Please design a lute's neck. Datum: the joint's front edge, in the plane of the flat front face.

Body end: the joint face leans 48° from square, so the neck is shorter at the back. The bowl there is 77.2 mm wide and 19 mm deep. Two 6 x 30 dowels enter 15 mm deep at 14 mm either side of centre, and a 5 mm wood screw enters 25 mm on centre, all 9 mm behind the front.

Head end, 226 mm away and 58 mm wide: a pegbox 16 mm thick leans back 81.5°. Its inner corner lies at 215.5 mm, 5.5 mm behind the front. Two 3 x 16 countersunk screws hold it from the front, 15 mm either side of centre, at 221 mm. A fingerboard up to 3.2 mm thick covers them.

Fret lines of 0.9 mm are tied round the neck. With these and the fingerboard it may be 25 mm thick at the first fret. Strings pull 430 N, about 5 mm in front of the face. 200 a year.

The neck must feel slim yet resist 430 N pulling in front of it. I choose maple, routed from solid while held by its flat front.

The back is one shallow curve with small rounded edges, so a tied fret lies against it all round. Depth is 0.51 of the half width: 14.8 mm at the nut end and 19 to 20 at the body, where it meets the bowl. Near the nut the strings bend it with about 4.7 N m, or roughly 4.5 MPa, which is little for maple. At the first fret it is about 20 mm thick with fingerboard and fret line.

The head end is cut away to leave a tongue 5.5 mm thick and 10.5 mm long above the pegbox. Screw heads are sunk 0.3 mm into it, so the fingerboard lies flat. At the body end the dowel bores are 16 mm deep, and a 3.5 mm pilot hole runs 1 mm past the screw's tip.

The part in FreeCAD (millimetres):

```python
"""Neck. Y runs from the bowl's tail toward the head, so the joint's front edge lies at Y = 466.6; the flat front is Z = 0, with the back toward -Z."""

import FreeCAD as App
import Part
from FreeCAD import Vector
from math import asin, cos, degrees, radians, sin, tan

STRING_L, BRIDGE_Y = 609.6, 83
NUT_Y = BRIDGE_Y + STRING_L
NECK_L = 226
JOINT_Y = NUT_Y - NECK_L
JOINT_SLANT = 48  # the slant at which the bowl's cone is cut to the neck's section
NECK_BLOCK_L = 25
NUT_HALF = 29
JOINT_HALF = 38.6
NECK_DEPTH, NECK_EDGE = 0.51, 0.08  # depth and edge radius, as parts of the half width
TONGUE_T, TONGUE_L = 5.5, 10.5
DOWEL_D = 6
DOWEL_BORE = 16
DOWEL_X = 14
FIXING_Z = -9
NECK_SCREW = dict(d=5, length=60, clear=5.5, pilot=3.5)
BOX_SCREW = dict(d=3, length=16, clear=3.2, pilot=2.1)
BOX_SCREW_X, BOX_SCREW_Y, BOX_SCREW_SUNK = 15, NUT_Y - 5, 0.3  # the heads lie clear of the fingerboard
BOX_L = 215
BOX_ANGLE = 81.5
JOINT = App.Placement(Vector(0, JOINT_Y, 0), App.Rotation(Vector(1, 0, 0), JOINT_SLANT - 90))
BLOCK_Y = JOINT_Y - NECK_BLOCK_L
FIXING_Y = JOINT_Y - FIXING_Z * tan(radians(JOINT_SLANT))


def way(angle):
    return Vector(0, cos(radians(angle)), sin(radians(angle)))


def neck_half(y):
    return JOINT_HALF + (NUT_HALF - JOINT_HALF) * (y - JOINT_Y) / (NUT_Y - JOINT_Y)


BACK_R = (1 - 2 * NECK_EDGE + NECK_DEPTH**2) / (2 * (NECK_DEPTH - NECK_EDGE))
BACK_ANGLE = degrees(asin((1 - NECK_EDGE) / (BACK_R - NECK_EDGE)))


def neck_point(y, angle):
    """A point of the neck's back; the angle runs from -90 at the bass edge to 90."""
    nx, nz, w = sin(radians(angle)), -cos(radians(angle)), neck_half(y)
    if abs(angle) <= BACK_ANGLE:
        return Vector(BACK_R * w * nx, y, (BACK_R - NECK_DEPTH) * w + BACK_R * w * nz)
    return Vector((1 - NECK_EDGE) * w * angle / abs(angle) + NECK_EDGE * w * nx, y, NECK_EDGE * w * nz)


NECK_PILOT_Y = BLOCK_Y + NECK_SCREW["length"] + 1

sections = []
for y in (JOINT_Y, NUT_Y):
    edge = [(90 + BACK_ANGLE) / 2, 90]
    p = [neck_point(y, a) for a in (-edge[1], -edge[0], -BACK_ANGLE, 0, BACK_ANGLE, *edge)]
    sections.append(
        Part.Wire(
            [
                Part.Arc(p[0], p[1], p[2]).toShape(),
                Part.Arc(p[2], p[3], p[4]).toShape(),
                Part.Arc(p[4], p[5], p[6]).toShape(),
                Part.LineSegment(p[6], p[0]).toShape(),
            ]
        )
    )
neck = Part.makeLoft(sections, True, True)

# the slanted joint
waste = Part.makeBox(4 * JOINT_HALF, 4 * JOINT_HALF, JOINT_HALF, Vector(-2 * JOINT_HALF, -2 * JOINT_HALF, -JOINT_HALF))
waste.Placement = JOINT
neck = neck.cut(waste)

# the pegbox's rebate
corner = Vector(-JOINT_HALF, NUT_Y - TONGUE_L, -TONGUE_T)
rebate = Part.makePolygon([corner, corner + way(-BOX_ANGLE) * BOX_L, corner + way(0) * BOX_L, corner])
neck = neck.cut(Part.Face(rebate).extrude(Vector(2 * JOINT_HALF, 0, 0)))

head_r = BOX_SCREW["d"] + BOX_SCREW_SUNK
for x in (-BOX_SCREW_X, BOX_SCREW_X):
    top = Vector(x, BOX_SCREW_Y, 0)
    neck = neck.cut(Part.makeCylinder(BOX_SCREW["clear"] / 2, BOX_SCREW["length"], top, Vector(0, 0, -1)))
    neck = neck.cut(Part.makeCone(head_r, 0, head_r, top, Vector(0, 0, -1)))

dowels = [
    Part.makeCylinder(DOWEL_D / 2, 2 * DOWEL_BORE, Vector(x, FIXING_Y - DOWEL_BORE, FIXING_Z), Vector(0, 1, 0))
    for x in (-DOWEL_X, DOWEL_X)
]
pilot = Part.makeCylinder(
    NECK_SCREW["pilot"] / 2, NECK_PILOT_Y - BLOCK_Y, Vector(0, BLOCK_Y, FIXING_Z), Vector(0, 1, 0)
)

result = neck.cut(dowels).cut(pilot)
Part.show(result)
```
